A servo in a drone's fin moves the elevator through this link. Take the hole in the servo's arm as the datum, at the arm's mid-thickness, with x forward and z up. The hole is 1.05 mm in diameter, runs vertically through 1.5 mm of plastic and lies 9 mm from the servo's axis. The elevator's end is a screw-lock connector with a 1.05 mm cross bore at x = -52.9, z = -3.4, in line with the hole seen from above; its screw clamps whatever lies in the bore. The tailplane's underside is at z = 5.5. At stall the servo's 0.15 N m gives 16.7 N, pushing or pulling. The link works outdoors, and one goes into each of 2,000 aircraft a year.

Pushing decides the size. A straight steel wire of 1 mm, free over 53 mm, buckles at π² x 193,000 x 0.049 / 53² = 33 N, twice the 16.7 N at stall. A 0.8 mm wire would buckle at 14 N and fail. The 1 mm wire also fits both holes. Spring-hard stainless steel 304 needs no coating outdoors.

The front end is a Z-bend: the wire crosses the arm through a 4 mm step and runs on for another 4 mm. It can't drop out and needs no clip. The bends have a 1 mm centreline radius, which leaves 2 mm of straight wire in the 1.5 mm arm. The top of the bend stays about 3 mm below the tailplane.

The step also sets the rod 2 mm below the arm's mid-thickness, so the 16.7 N at stall bends the wire with 33 N mm. Over a section modulus of 0.098 mm³ that is 340 MPa, and about 430 MPa when pushing, because the wire bows. Soft 304 yields at about 210 MPa and would stay bent after a stall. The wire must therefore be ordered spring-hard, with a tensile strength of at least 1,500 MPa. Such wire can be wrapped round its own diameter, so it takes the 1 mm bends.

The rear end is left straight and passes 5 mm beyond the connector's centre. Length is set there, with servo and elevator at neutral, so the bending needs no close tolerance on length. The wire is about 65 mm long before bending.

The part in OpenSCAD (millimetres):

```openscad
// Elevator pushrod.

$fn = 96;

FIN_TOP = 148;
TAIL_THICK = 6;
ELEVATOR_X = 30;
ELEVATOR_EDGE = 3;
ARM_TOP = 8.2;
ARM_THICK = 1.5;
ELEVATOR_SERVO_AT = [82, 0, 135];
HORN_REACH = 9;
ROD_D = 1;
ROD_BEND = 1;
ROD_JOG = 4;
ROD_TAIL = 4;
ROD_END = 5;

ELEVATOR_WEDGE = (TAIL_THICK - ELEVATOR_EDGE) / ELEVATOR_X;
ARM_MID = ARM_TOP - ARM_THICK / 2;

// The pins in the arm and the horn, as [x, z]
wedge_angle = atan(ELEVATOR_WEDGE);
ELEVATOR_PINS = [
    [ELEVATOR_SERVO_AT[0], ELEVATOR_SERVO_AT[2] + ARM_MID],
    [ELEVATOR_X, FIN_TOP] - HORN_REACH * [sin(wedge_angle), cos(wedge_angle)]
];

// A wire with a Z-bend through the arm's hole, and a straight end through the connector
jog = [0, ROD_JOG / 2];
run = ELEVATOR_PINS[0] - jog - ELEVATOR_PINS[1];
slope = atan2(run[1], run[0]);
ahead = [cos(slope), sin(slope)];
turn = 90 - slope;
short = ROD_BEND * tan(turn / 2);
bend_centre = [ROD_BEND, ROD_JOG / 2 - short];
bend_steps = ceil($fn / 4);

// Stations along the wire: [[x, z], heading]
path = [
    [jog + ahead * ROD_TAIL, 180 + slope],
    for (i = [0 : bend_steps])
        let (a = 180 + slope + turn * i / bend_steps)
            [bend_centre + ROD_BEND * [sin(a), -cos(a)], a],
    for (i = [0 : bend_steps])
        let (a = 270 - turn * i / bend_steps)
            [-bend_centre - ROD_BEND * [sin(a), -cos(a)], a],
    [-jog - ahead * (norm(run) + ROD_END), 180 + slope]
];

// Round wire along a path in the XZ plane
module wire(path, d) {
    n = $fn;
    last = len(path) - 1;
    polyhedron(
        points = [
            for (station = path, j = [0 : n - 1])
                let (p = station[0], a = station[1], t = 360 * j / n)
                    [p[0] - d / 2 * cos(t) * sin(a),
                     d / 2 * sin(t),
                     p[1] + d / 2 * cos(t) * cos(a)]
        ],
        faces = [
            [for (j = [n - 1 : -1 : 0]) j],
            for (i = [0 : last - 1], j = [0 : n - 1])
                let (k = (j + 1) % n)
                    [i * n + j, i * n + k, (i + 1) * n + k, (i + 1) * n + j],
            [for (j = [0 : n - 1]) last * n + j]
        ],
        convexity = 4
    );
}

wire(path, ROD_D);
```
